A sensor board has to hang under the axle clamp of a self-balancing board, and this bracket holds it there.

Take x and y from the bracket's centre and z from the axle, upward. The frame offers four M4 bosses at (±14, ±81) that end at z -2. The clamp's screw heads reach down to z -20.9 within x ±21 and y ±21. Two switch collars reach out to y ±68, with screws down to z -7.4. A shell screw at (0, ±82) must stay reachable from below with the bracket on.

The board is 44 x 114 x 1.6 mm, with its upper face at z -27.5. Tapping screws of 2.9 x 9.5 mm hold it from below at (±15, ±31). On top, at (0, ±48), stand two light barriers, 13.8 x 6.2 mm and 10 mm high. Switch pins enter them from above with about 0.7 mm to spare each side. A barrier switches once its pin has sunk by 0.75 mm.

Loads are the board's own weight and road shocks, in damp air. 200,000 a year.

The board must hang below the clamp but fasten outside it, so the bracket is a strap: two feet on the frame, two sloping legs and a bridge. I mould it in ABS, 40 mm wide and 2.2 mm thick.

The bridge's upper face lies at z -21.5, 0.6 mm under the clamp's screw heads. The legs run from y 74 at the feet to 64 at the bridge, which clears the collars and their screws. Two ribs along the edges stiffen the bridge against bending up and down, since only 0.75 mm of height lies between a pin's rest and the point where its barrier switches.

Four 6 mm bosses set the board's height. A screw goes 7.9 mm past the board, more than there is between board and bridge, so each boss also stands 2.5 mm above the bridge and gives 8.5 mm in all. Two windows of about 18 x 12 mm let the light barriers through.

Each foot has a notch, 8.6 mm wide, between its two screws. The shell screw comes out through it.

The part in FreeCAD (millimetres):

```python
"""Tilt bracket.

x runs from the middle of the self-balancing board, so the bracket's centre lies at x = 202; y and z are the brief's.
"""

import math
import FreeCAD as App
import Part
from FreeCAD import Vector


def slope(degrees):
    return math.tan(math.radians(degrees))


def both(*points):
    """Each point, and its twin across the board's middle line."""
    return [(x, way * y) for x, y in points for way in (1, -1)]


TYRE_D = 165
DRAFT = 1
BOSS_END = -2
WELL_D = 8.6
SHELL_SCREWS = [(66, 35, 20), (147, 81.5, 7), (202, 82, 7)]  # frame to top shell, on both sides: x, y, the boss's end
SMALL_BOSS, SMALL_PILOT = 6, 2.3  # for screws of 2.9
TOWER_X = 202
TOWER_Y = 48
TOWERS = both((TOWER_X, TOWER_Y))
BRACKET_SCREWS = both((188, 81), (216, 81))
BRACKET_W, BRACKET_T, BRACKET_Z, BRACKET_LEG = 40, 2.2, -21.5, (74, 64)
TILT_Z = -27.5
TILT_HOLES = both((-15, 31), (15, 31))


def beside(points, by):
    """The points moved `by` to the left of the line through them."""
    out = []
    points = [Vector(p[0], p[1], 0) for p in points]
    ways = [(b - a).normalize() for a, b in zip(points, points[1:])]
    for p, a, b in zip(points, ways[:1] + ways, ways + ways[-1:]):
        mean = (a + b).normalize()
        q = p + Vector(-mean.y, mean.x, 0) * (by / mean.dot(a))
        out.append((q.x, q.y))
    return out


def posts(points, d, tip, root, draft=DRAFT):
    """Round bosses, or cored holes: d across at the height `tip`, and widening toward `root`."""
    wide = d / 2 + abs(root - tip) * slope(draft)
    low, high = (d / 2, wide) if tip < root else (wide, d / 2)
    return [Part.makeCone(low, high, abs(root - tip), Vector(x, y, min(tip, root))) for x, y in points]


def holes(points, d, z0, z1):
    """Straight holes from z0 to z1."""
    return [Part.makeCylinder(d / 2, abs(z1 - z0), Vector(x, y, min(z0, z1))) for x, y in points]


def rib(a, b, thick, tip, root, draft=DRAFT):
    """A rib along y from a to b, so thick at the height `tip`, and widening toward `root`."""
    sections = []
    for z, more in ((tip, 0), (root, abs(root - tip) * slope(draft))):
        x0, x1 = a[0] - thick / 2 - more, a[0] + thick / 2 + more
        y0, y1 = a[1] - more, b[1] + more
        corners = [Vector(x0, y0, z), Vector(x1, y0, z), Vector(x1, y1, z), Vector(x0, y1, z)]
        sections.append(Part.makePolygon(corners + corners[:1]))
    return Part.makeLoft(sections, True, True)


def rounded(x, y, corner, z):
    """A rectangle with round corners between the pairs x and y, at height z."""
    centres = [
        (x[1] - corner, y[1] - corner),
        (x[0] + corner, y[1] - corner),
        (x[0] + corner, y[0] + corner),
        (x[1] - corner, y[0] + corner),
    ]
    arcs = [Part.makeCircle(corner, Vector(u, v, z), Vector(0, 0, 1), 90 * k, 90 * k + 90) for k, (u, v) in enumerate(centres)]
    edges = []
    for a, b in zip(arcs, arcs[1:] + arcs[:1]):
        edges += [a, Part.makeLine(a.valueAt(a.LastParameter), b.valueAt(b.FirstParameter))]
    return Part.Wire(edges)


def tapered(x, y, corner, tip, root, draft=DRAFT):
    """A block with round corners between the pairs x and y at the height `tip`, widening toward `root`."""
    x, y = sorted(x), sorted(y)
    more = abs(root - tip) * slope(draft)
    return Part.makeLoft([
        rounded(x, y, corner, tip),
        rounded((x[0] - more, x[1] + more), (y[0] - more, y[1] + more), corner + more, root),
    ], True, True)


def bridge(inner, thick, x):
    """A strap between the pair x: `inner` is its upper face (y, z), from the foot at +y to the middle."""
    line = inner + [(-y, z) for y, z in inner[::-1]]
    points = [Vector(x[0], y, z) for y, z in line + beside(line, thick)[::-1]]
    return Part.Face(Part.makePolygon(points + points[:1])).extrude(Vector(x[1] - x[0], 0, 0))


def drafted(x, tip, root):
    """A long bar across the board that gives a strap's two edges their draft."""
    return rib((sum(x) / 2, -TYRE_D), (sum(x) / 2, TYRE_D), x[1] - x[0] - 2 * abs(root - tip) * slope(DRAFT), tip, root)


def driver_notches(screw):
    """Notches in a strap's feet, through which a pair of shell screws comes out."""
    return [tapered((x - WELL_D / 2, x + WELL_D / 2), (y - math.copysign(WELL_D / 2, y), 2 * y), 4, BOSS_END, BOSS_END - 3) for x, y in both(screw[:2])]


def bracket_line():
    return [(BRACKET_SCREWS[0][1] + 5, BOSS_END), (BRACKET_LEG[0], BOSS_END), (BRACKET_LEG[1], BRACKET_Z)]


x, under = (TOWER_X - BRACKET_W / 2, TOWER_X + BRACKET_W / 2), BRACKET_Z - BRACKET_T
bosses = [(TOWER_X + u, v) for u, v in TILT_HOLES]

bracket = bridge(bracket_line(), BRACKET_T, x)
bracket = bracket.fuse([rib((u, -BRACKET_LEG[1]), (u, BRACKET_LEG[1]), 1.4, under - 2, under + 1) for u in (x[0] + 1.4, x[1] - 1.4)])
bracket = bracket.common(drafted(x, TILT_Z, BOSS_END))
bracket = bracket.fuse(posts(bosses, SMALL_BOSS, TILT_Z, under + 1))
bracket = bracket.fuse(posts(bosses, SMALL_BOSS, BRACKET_Z + 2.5, under + 1)).removeSplitter()
bracket = bracket.cut(posts(bosses, SMALL_PILOT - 0.1, BRACKET_Z + 2.5, TILT_Z, DRAFT / 2))
bracket = bracket.cut([tapered((u - 9, u + 9), (v - 6, v + 6), 2, under - 0.5, BRACKET_Z + 0.5) for u, v in TOWERS])
bracket = bracket.cut(holes(BRACKET_SCREWS, 4.5, BOSS_END - BRACKET_T, BOSS_END))
bracket = bracket.cut(driver_notches(SHELL_SCREWS[2]))

result = bracket.removeSplitter()
Part.show(result)
```
